The motor drivers are reached through an opening in the robot's belly, 224 mm across and 226 mm long. Close it, so that dirt and dropped screws stay out of the electronics above.

The belly plate has six M3 threads round the opening. Measured from its middle, they are at 120 to the left and right, and lengthwise at -99, 1 and 101.

The frame's own edges hang 3 mm below that plate, and nothing may stick out under them, since the robot crosses thresholds with little height to spare. There is no load but its own weight and an occasional scrape. The mechanic takes it off lying on the floor, or with the robot tipped, so keep it light. One per robot, 150 a year.

The 3 mm under the belly plate sets the thickness: a flat 3 mm sheet ends level with the frame's edges. I choose 5052-H32, laser cut. At 256 x 258 mm it weighs about 530 g; steel would weigh three times that. Anodising protects it from scrapes and damp floors.

It laps the opening by 16 mm on every side. That leaves the screws in the middle of the lap, 8 mm from the cover's edge and 8 mm from the opening. The corners are rounded to 8 mm.

Screw heads mustn't catch on a threshold, so the six holes are countersunk from below and the heads lie flush. An M3 seat takes 1.7 mm of the thickness, and a straight 3.4 mm hole remains above it. The holes are off the middle lengthwise by 1 mm, as the threads are. They are evenly spaced, so the cover also fits turned half round: it then sits 2 mm further back, and still laps the opening by 14 mm in front.

The part in build123d (millimetres):

```python
"""Hatch cover, where it sits in the robot: the opening's middle is at x = 0, y = -87, the rear is to +y, and the underside is at z = 45."""

from build123d import *

CLEARANCE = 45
BELLY_TOP = 52
BELLY_T = 4
BELLY_UNDER = BELLY_TOP - BELLY_T
HATCH_HALF = 112
HATCH_FRONT = -200
HATCH_REAR = 26
HATCH_LAP = 16
CLEAR = {2.5: 2.9, 3: 3.4, 4: 4.5, 5: 5.5, 6: 6.6, 8: 9, 12: 13.5}  # ISO 273 medium
SUNK_HEAD = 2.24
HATCH_SCREWS = [(i * (HATCH_HALF + HATCH_LAP / 2), y) for i in (-1, 1) for y in (-186, -86, 14)]
CUT = Mode.SUBTRACT
ON_BASE = (Align.CENTER, Align.CENTER, Align.MIN)


def profile(corners, plane=Plane.XY):
    """A polygon; a corner's third number is its radius."""
    with BuildSketch(plane) as sketch:
        Polygon(*[c[:2] for c in corners], align=None)
        for corner in corners:
            if len(corner) > 2:
                fillet(sketch.vertices().sort_by_distance((*corner[:2], 0))[0], corner[2])
    return sketch.sketch


def prism(corners, low, high, plane=Plane.XY, mode=Mode.ADD):
    extrude(profile(corners, plane.offset(low)), amount=high - low, dir=plane.z_dir, mode=mode)


def oblong(u0, u1, v0, v1, r=0):
    return [(u, v, r) if r else (u, v) for u, v in ((u0, v0), (u1, v0), (u1, v1), (u0, v1))]


def pegs(points, d, low, high, plane=Plane.XY, mode=Mode.ADD):
    with Locations(*[plane.location * Pos(*p, min(low, high)) for p in points]):
        Cylinder(d / 2, abs(high - low), align=ON_BASE, mode=mode)


def holes(points, d, low, high, plane=Plane.XY):
    pegs(points, d, low, high, plane, CUT)


def coned_holes(points, d, mouth, face, back, plane=Plane.XY):
    holes(points, d, face, back, plane)
    flip = Rot(180 if back < face else 0, 0, 0)
    with Locations(*[plane.location * Pos(*p, face) * flip for p in points]):
        Cone(mouth / 2, d / 2, (mouth - d) / 2, align=ON_BASE, mode=CUT)


def sunk_holes(points, size, face, back, plane=Plane.XY, under=0):
    """Clearance holes with 90 degree seats for ISO 10642 heads, which lie flush or so far under the face."""
    coned_holes(points, CLEAR[size], SUNK_HEAD * size + 2 * under, face, back, plane)


half = HATCH_HALF + HATCH_LAP
with BuildPart() as cover:
    prism(oblong(-half, half, HATCH_FRONT - HATCH_LAP, HATCH_REAR + HATCH_LAP, 8), CLEARANCE, BELLY_UNDER)
    sunk_holes(HATCH_SCREWS, 3, CLEARANCE, BELLY_UNDER)

result = cover.part
```
